We need a small spring that earths a sliding steel case to the roof of its bay; two per unit, 600,000 a year. It sits on the case's cover, 0.8 sheet. Take the cover's front edge as zero, measured backwards, and the cover's top face as height zero. Behind the edge, from 9.1 to 17.1, there is a slot 5 wide through the sheet. A fan stands 1.1 in front of the edge. In the bay the roof is 1.0 above the cover, from 4.6 backwards. The case goes in rear end first, so the roof sweeps over the spring from back to front, and the other way when the case is drawn out. It must go on by hand without fasteners, and no free end may catch. Dry indoor air, up to 50 °C or a little more.

A strip of phosphor bronze, 0.15 thick and 4.4 wide, does this in one piece. It is stamped and formed in a progressive die, with the bends across the grain.

The front end folds round the cover's edge and grips its 0.8. A mouth of 0.8 would only touch the sheet. Loose, a fold whose top ended 0.8 behind the edge could slide forward until it bore on only about 0.15 of the sheet, and the finger would then rock instead of pressing on the roof. So the top of the fold lies flat on the sheet until 3.0 behind the edge. The lower leg starts from a mouth of 0.9 at the web, which keeps it off the sheet's edge, and rises until the mouth, when free, is 0.6 at 2.0 behind the edge. Its last 0.8 turns down to a mouth of 0.9, which lets the sheet in. The sheet opens the fold by 0.2. Both legs and the web bend for that, so the stress is only about 260 MPa, and the grip is about 2 N. Without the longer flat, the leg would only tip the finger down, away from the roof. From the fold the strip rises at about 14° to a crest 1.75 above the cover, 9.6 behind the edge, then falls at 20° through the slot. The toe hooks 1.0 under the sheet, so the roof meets a ramp and never an end. If the roof drags the clip forward, the fan stops it after 0.65 and the toe is still under the sheet.

The roof presses the crest down by 0.75. With a flat of only 0.8, the finger would be a cantilever 8.8 long, which gives about 240 MPa and only about 0.5 N. The longer flat leaves 6.6, which gives up to about 420 MPa, and spring-temper bronze stands that too. The force is still only about 1 N at most, and nearer 0.7 N as the flat bends too, so the contact's resistance needs a test.

CAD program (CadQuery, mm):

```python
"""Earthing clip. A finger that earths the cover to the bay's roof, behind the fan.

y = 0 is at the crest, 9.6 behind the cover's front edge, and +y points backwards; z = 0 is the cover's top face.
CLIP_Y and FAN_BAY_END place the crest and that edge from a datum on the case; only their difference matters here.
"""

import cadquery as cq

T = 0.8
CLIP_Y = 35
CLIP_W = 4.4
CLIP_T = 0.15
CLIP_R = 0.3
CLIP_H = 1.7
CLIP_TOE = 7
FAN_BAY_END = 25.4


def strip(path, thickness, radius, width):
    """Strip bent along its middle line in the YZ plane, with an inside radius, as wide on each side of the plane."""
    points = [cq.Vector(0, y, z) for y, z in path]
    bent = cq.Wire.makePolygon(points).fillet(radius + thickness / 2)
    # the path sets off along Y, so its section lies in XZ
    return cq.Workplane("XZ", origin=points[0].toTuple()).rect(width, thickness).sweep(bent)


edge = FAN_BAY_END - CLIP_Y  # the cover's front edge
over, under, web = CLIP_T / 2, -T - CLIP_T / 2, edge - CLIP_R - CLIP_T / 2  # it grips the cover's edge, and its toe hooks under
# The fold is drawn free: its mouth narrows from 0.9 to 0.6 to grip the sheet, then opens to let it in
fold = [(edge + 3, over), (web, over), (web, under - 0.1), (edge + 2, under + 0.2), (edge + 2.8, under - 0.1)]

result = strip([(CLIP_TOE + 1.5, under), (CLIP_TOE, under), (0, CLIP_H), *fold], CLIP_T, CLIP_R, CLIP_W)
```
